At the bottom of a forklift's mast the two outer rails must be joined, and the two main lift cylinders need something to stand on. Datum: midway between the rails, at their lower ends; u is forward.

- Rails: channels from u −80 to 80, backs at ±385 sideways, each 50 wide.
- Cylinders: feet of 65 diameter at u −130, ±340, each held down by a central M16 bolt. At the lift relief each presses with 31 kN.
- An upright heel plate, 580 wide, stands on the part with its rear face at u −185, where the mast meets its carriage.
- An oil manifold with a base of 36 by 96 sits at u −130, 73 to the far side; its two M6 screws are 80 apart.
- The next stage's foot comes down to 5 above the datum. The floor is 95 below it.
- 300 a year.

The cylinders stand behind the rails, so their push bends the foot: 31 kN × 50 mm = 1.54 kN m at each rail's back edge. Counting only a strip 95 wide, 25 mm plate sees about 156 MPa. S355 carries that, and I take 25.

The foot is one laser-cut plate, 770 wide and 265 deep, from the rails' front to the heel plate's rear face. It lies wholly below the rails' ends, which keeps the full 5 to the stage above and 70 to the floor.

Two holes of 17.5 take the cylinders' bolts from below. The manifold's M6 threads are blind, so no screw end points at the floor. A window of 100 by 480 between the rails, with corners of 40 radius, saves 9 kg where no cylinder bears. Cut edges are broken 0.3.

CAD program (build123d, mm):

```python
"""Outer foot."""

from typing import NamedTuple
from build123d import *

ADD = Mode.ADD
CUT = Mode.SUBTRACT
UP = (0, 0, 1)
DOWN = (0, 0, -1)
SIDES = (1, -1)


class Fixing(NamedTuple):
    """A set of screws: where they cross the joint face, the way their heads lie, thread, clamped thickness and length."""
    points: list
    way: tuple
    d: float
    grip: float
    length: float


def grid(xs, ys, zs):
    """Every point with one of these x, y and z."""
    xs, ys, zs = (v if isinstance(v, (tuple, list, range)) else [v] for v in (xs, ys, zs))
    return [(x, y, z) for y in ys for x in xs for z in zs]


def about(middle, half):
    return (middle + half, middle - half)


def aim(point, way):
    """A place at the point whose z axis looks that way."""
    return Plane(point, z_dir=way).location


EDGE_BREAK = 0.3  # the chamfer on cut edges that a hand meets
RAIL_W = 160
MAST_X = 1190
MAST_HALF = 385
OUTER_Z = 95
INNER_Z = 150
FOOT_T = 25
BACK = -RAIL_W / 2
MAIN_U, MAIN_Y, FREE_U = -130, 340, 8
CROSS_U = -185
PULLEY_W = 60
PULLEY_CHEEK_T = 12
PULLEY_PITCH = PULLEY_W + 1 + PULLEY_CHEEK_T
HOSE_Y = PULLEY_PITCH
TRUCK = Location()
MAST = Pos(MAST_X, 0, 0)
MANIFOLD = MAST * Pos(MAIN_U, HOSE_Y, OUTER_Z)


def on(places, points, d, grip, length, way=UP):
    """A fixing given in the coordinates of a unit, or of several units that face the same way."""
    places = places if isinstance(places, list) else [places]
    turned_way = (places[0] * Pos(way)).position - places[0].position
    return Fixing([tuple((place * Pos(p)).position) for place in places for p in points], tuple(turned_way), d, grip, length)


CLEAR = {3: 3.4, 4: 4.5, 5: 5.5, 6: 6.6, 8: 9, 10: 11, 12: 13.5, 16: 17.5}
BASE_FIX = on(MAST, [*grid(MAIN_U, about(0, MAIN_Y), OUTER_Z), (FREE_U, 0, INNER_Z)], 16, FOOT_T, 45, DOWN)
MANIFOLD_FIX = on(MANIFOLD, grid(0, about(0, 40), 0), 6, 4, 16)


def outline(points):
    """A sketch through corners (a, b) or (a, b, radius)."""
    with BuildSketch(mode=Mode.PRIVATE) as sketch:
        Polygon(*[p[:2] for p in points], align=None)
        for a, b, *radius in points:
            if radius and radius[0]:
                fillet(sketch.vertices().sort_by_distance((a, b, 0))[0], radius[0])
    return sketch.sketch


def rect(a0, a1, b0, b1, r=0):
    return [(a0, b0, r), (a1, b0, r), (a1, b1, r), (a0, b1, r)]


def along_z(points, z0, z1, mode=ADD):
    extrude(Plane.XY.offset(z0) * outline(points), z1 - z0, dir=UP, mode=mode)


def block(x0, x1, y0, y1, z0, z1, r=0, mode=ADD):
    along_z(rect(x0, x1, y0, y1, r), z0, z1, mode)


def turned(profile, at=TRUCK, mode=ADD):
    """A body of revolution about z, from corners (diameter, z) or (diameter, z, radius)."""
    revolve(at * (Plane.XZ * outline([(d / 2, *rest) for d, *rest in profile])), Axis.Z.located(at), mode=mode)


def faces_of(fixings, origin):
    """Each screw's place on its joint face, seen from a piece that stands at origin."""
    return [origin.inverse() * aim(p, f.way) for f in fixings for p in f.points]


def clear(origin, *fixings, head=0):
    """Clearance holes through the clamped piece, with counterbores that deep."""
    for f in fixings:
        with Locations(*faces_of([f], origin)):
            with Locations((0, 0, f.grip / 2)):
                Cylinder(CLEAR[f.d] / 2, f.grip + 1, mode=CUT)
            if head:
                with Locations((0, 0, f.grip + head / 2)):
                    Cylinder(0.75 * f.d + 1.5, head, mode=CUT)


PITCH = {3: 0.5, 4: 0.7, 5: 0.8, 6: 1, 8: 1.25, 10: 1.5, 12: 1.75, 16: 2, 18: 1.5, 24: 2}


def blind_thread(place, d, depth):
    """A tapped hole below the place, with its tap drill three pitches deeper."""
    core, floor = d - PITCH[d], -depth - 3 * PITCH[d]
    turned([(0, 0), (d, 0), (d, -depth), (core, -depth), (core, floor), (0, floor - 0.3 * core)], place, CUT)


def tap_blind(origin, *fixings):
    for f in fixings:
        for place in faces_of([f], origin):
            blind_thread(place, f.d, f.length - f.grip + 2 * PITCH[f.d])


def sheet_rims(part):
    """The edges between a sheet's two sides and its cut faces, without those of round holes."""
    beside, rims, faces = {}, [], list(part.faces().sort_by(SortBy.AREA))
    for face in faces:
        for e in face.edges():
            beside.setdefault(e, []).append(face)
    for _ in SIDES:
        side = [faces.pop()]
        for face in side:
            for e, other in [(e, other) for e in face.edges() for other in beside[e] if other in faces and not e.is_closed]:
                if face.normal_at(e @ 0.5).get_angle(other.normal_at(e @ 0.5)) < 1:
                    side.append(faces.pop(faces.index(other)))
                else:
                    rims.append(e)
    return rims


def break_edges(part, edge):
    """Chamfers a sheet's cut edges; its blank, with edge=0, keeps them square."""
    if edge:
        chamfer(sheet_rims(part), edge)


edge = EDGE_BREAK

with BuildPart() as p:
    block(CROSS_U, -BACK, -MAST_HALF, MAST_HALF, -FOOT_T, 0)
    block(-60, 40, -240, 240, -FOOT_T, 0, 40, CUT)
    break_edges(p.part, edge)
    clear(MAST * Pos(0, 0, OUTER_Z), BASE_FIX)
    tap_blind(MAST * Pos(0, 0, OUTER_Z), MANIFOLD_FIX)

result = p.part
```
